For a drone's outrunner motor, design the rotor's top, which ties shaft, magnet ring and propeller together at up to 5,000 rpm and drives cooling air, rising near the hub, outward over the coils and down between them. Heights from the motor's foot: the bearing stack ends at 36 mm around a 12.04 mm shaft seat, whose 16 mm head rests on this part's top at 45.5 mm; the magnet ring, 102 mm outside and 98 inside and glued to this part, ends at 31, its magnets, 93 mm inside, at 27, the coils, 88 mm across, at 30, and the fixed hub, 34 mm across, at 31. The propeller is screwed down on the top face with four M4 on a 28 mm circle and gives 155 N of lift and 6.9 N m; 3,000 a year, in rain.

One light, balanced piece has to do three jobs, so I turn it from 6061-T6 and mill only the fan.

Lift pushes the bell up against the shaft's head. Torque goes from magnet ring to propeller without passing the shaft. So a light press fit is enough, and the bore is 12.02 mm, ±0.005, which is 0.02 mm tighter than the shaft. A plain 12 mm bore would be 0.04 mm tighter, and that is a heavy fit: it would stress the metal round the bore to about 245 MPa, while 6061-T6 is only sure to bear 240. Half the squeeze gives half the stress, about 123 MPa, and 153 with the bore at its smallest. The centre is 9.5 mm thick, and the four M4 threads run right through it.

At the rim a 97.96 mm spigot centres the magnet ring, and a shoulder seats it at 31 mm. Glue holds it there: 6.9 N m is 141 N at the spigot, under 0.2 MPa on its 2.5 mm of contact. The spigot ends 0.5 mm above the magnets.

The crown is closed against rain. Pockets cut from below leave nine vanes, 2 mm thick, from the hub out to 45.5 mm radius. Their floors step down outward with the crown's slope, so the skin is nowhere thinner than about 1.8 mm. The vanes' lower edges pass 1 mm above the coils. Rim and bore are turned in one chucking, so that the magnets run true to the shaft.

CAD program (FreeCAD, mm):

```python
"""Bell."""

import math
import FreeCAD as App
import Part
from FreeCAD import Vector


def polar(r, degrees, z=0):
    return Vector(r * math.cos(math.radians(degrees)), r * math.sin(math.radians(degrees)), z)


DOWN = Vector(0, 0, -1)
PITCH = {4: 0.7}
LEAD = 0.5  # lead-in chamfer
MOTOR_R = 51
RING_R = 49
MAGNET_R = 46.5
SHAFT_D = 12
BELL_BORE = SHAFT_D + 0.02  # a light press fit on the shaft's seat of 12.04; held to 0.005 either way
BEARING_W = 8
SPACER_L = 7
BEARING_Z = (6, 6 + BEARING_W + SPACER_L)
LIP_Z = BEARING_Z[1] + BEARING_W
HUB_PCD = 28
RIM_Z = 31
BELL_TOP = 45.5
VANES, VANE_T, VANE_ROOT, VANE_FLOORS = 9, 2, 19, ((30, 36), (38, 34), (45.5, 32.5))  # each floor's outer radius and height
BELL = [(BELL_BORE / 2, LIP_Z + SPACER_L), (VANE_ROOT, LIP_Z + SPACER_L), (VANE_ROOT, RIM_Z), (MAGNET_R, RIM_Z), (MAGNET_R, 27.5),
        (RING_R - 0.02 - LEAD, 27.5), (RING_R - 0.02, 28), (RING_R - 0.02, RIM_Z), (MOTOR_R, RIM_Z), (MOTOR_R, 33.5, 1), (27, 38.5), (21, 40, 1), (20, BELL_TOP),
        (BELL_BORE / 2 + LEAD, BELL_TOP), (BELL_BORE / 2, BELL_TOP - LEAD)]
HUB_BOLTS = [polar(HUB_PCD / 2, 45 + 90 * k, BELL_TOP) for k in range(4)]


def outline(corners):
    """A face in the XZ plane from corners (x, z) or (x, z, radius)."""
    points, ends = [Vector(c[0], 0, c[1]) for c in corners], []
    for k, (p, c) in enumerate(zip(points, corners)):
        if len(c) < 3:
            ends.append((p, None, p))
            continue
        r = c[2]
        back = (points[k - 1] - p).normalize()
        on = (points[(k + 1) % len(points)] - p).normalize()
        half = back.getAngle(on) / 2
        middle = p + (back + on).normalize() * (r / math.sin(half) - r)
        ends.append((p + back * (r / math.tan(half)), middle, p + on * (r / math.tan(half))))
    edges = []
    for k, (start, middle, end) in enumerate(ends):
        if middle is not None:
            edges.append(Part.Arc(start, middle, end).toShape())
        edges.append(Part.LineSegment(end, ends[(k + 1) % len(ends)][0]).toShape())
    return Part.Face(Part.Wire(edges))


def pocket(r, floor):
    """The space between the vanes, out to radius r and up to the floor."""
    height = floor - RIM_Z
    space = Part.makeCylinder(r, height, Vector(0, 0, RIM_Z))
    vane = Part.makeBox(r, VANE_T, height, Vector(VANE_ROOT - 1, -VANE_T / 2, RIM_Z))
    space = space.cut([vane.rotated(Vector(0, 0, 0), Vector(0, 0, 1), 360 / VANES * k) for k in range(VANES)])
    corners = [e for e in space.Edges
               if e.BoundBox.ZLength > height / 2 and math.hypot(e.CenterOfMass.x, e.CenterOfMass.y) > r - 1]
    return space.makeFillet(3.2, corners)


bell = outline(BELL).revolve(Vector(0, 0, 0), Vector(0, 0, 1), 360)
for r, floor in VANE_FLOORS:
    bell = bell.cut(pocket(r, floor))
for at in HUB_BOLTS:
    bell = bell.cut(Part.makeCylinder((4 - PITCH[4]) / 2, 12.5, at, DOWN))
    bell = bell.cut(Part.makeCylinder(4 / 2, 11, at, DOWN))

result = bell.removeSplitter()
Part.show(result)
```
